An air cylinder's steel piston disc needs sealing and guiding. The disc is 27.5 mm across and 2.5 mm thick, with a 6.1 mm hole. Its underside is z = 0, with +z away from the air supply.

It runs 15 mm in a honed 30 mm bore. At the bottom of the stroke, the full bore starts at z = −3 and widens below that. The shaft under the disc is 9.97 mm in diameter, tapering to 9.17 mm over the last 1.5 mm; its thinner stud passes through the hole, and air must not escape there. A closing spring, 25.5 mm outside, stands on the disc's upper face and should stay centred.

Air at 4.14 to 5.5 bar comes only from below; above is vented. Friction must stay low, since the piston has little force to spare at the lowest pressure. Expect grease, 150 °C bakes and 300,000 cycles. We need 1,500 a year.

Pressure comes from one side only, so a single lip does the sealing. It points down, and air presses it outwards. It is 0.8 mm thick at the tip and 30.8 mm across when free, which gives 0.4 mm interference a side. This thin lip needs less preload than a squeezed ring, to keep friction down. Its tip is at z = −2.5, so it stays in the full bore.

Above a 29.2 mm waist, a 29.7 mm land guides the piston with 0.15 mm a side.

A hub reaching 3 mm down, with a 9.3 mm bore, stretches over the 9.97 mm shaft and closes the path through the disc's hole. On top, a sloping rim opens from 26 to 26.5 mm and centres the spring, which stands on bare steel.

I compression mould it in FKM directly on the disc; FKM takes the bake. The mould parts at the waist, which keeps flash off the lip.

The model, in CadQuery:

```python
"""Piston seal."""

import cadquery as cq

DISC_D = 27.5
DISC_T = 2.5
LIP_D, LIP_H, LIP_T, WAIST_D, LAND_D, SKIN = 30.8, 2.5, 0.8, 29.2, 29.7, 1
HUB_D, HUB_BORE, HUB_H = 13.4, 9.3, 3
SPRING_D = 25.5


def half_section(*corners):
    """Half the section of a round piece, from (diameter, height) corners."""
    return cq.Workplane("XZ").polyline([(d / 2, z) for d, z in corners]).close()


spring_seat, top = SPRING_D + SKIN / 2, DISC_T + SKIN
result = half_section(
    (HUB_BORE, 0), (HUB_BORE, -HUB_H), (HUB_D, -HUB_H), (HUB_D + SKIN, -SKIN),
    (DISC_D, -SKIN), (LIP_D - 2 * LIP_T, -LIP_H), (LIP_D, -LIP_H), (WAIST_D, 0),
    (LAND_D, DISC_T / 2), (LAND_D, top), (SPRING_D + SKIN, top),
    (spring_seat, DISC_T), (DISC_D, DISC_T), (DISC_D, 0),
).revolve(360, (0, 0, 0), (0, 1, 0))
```
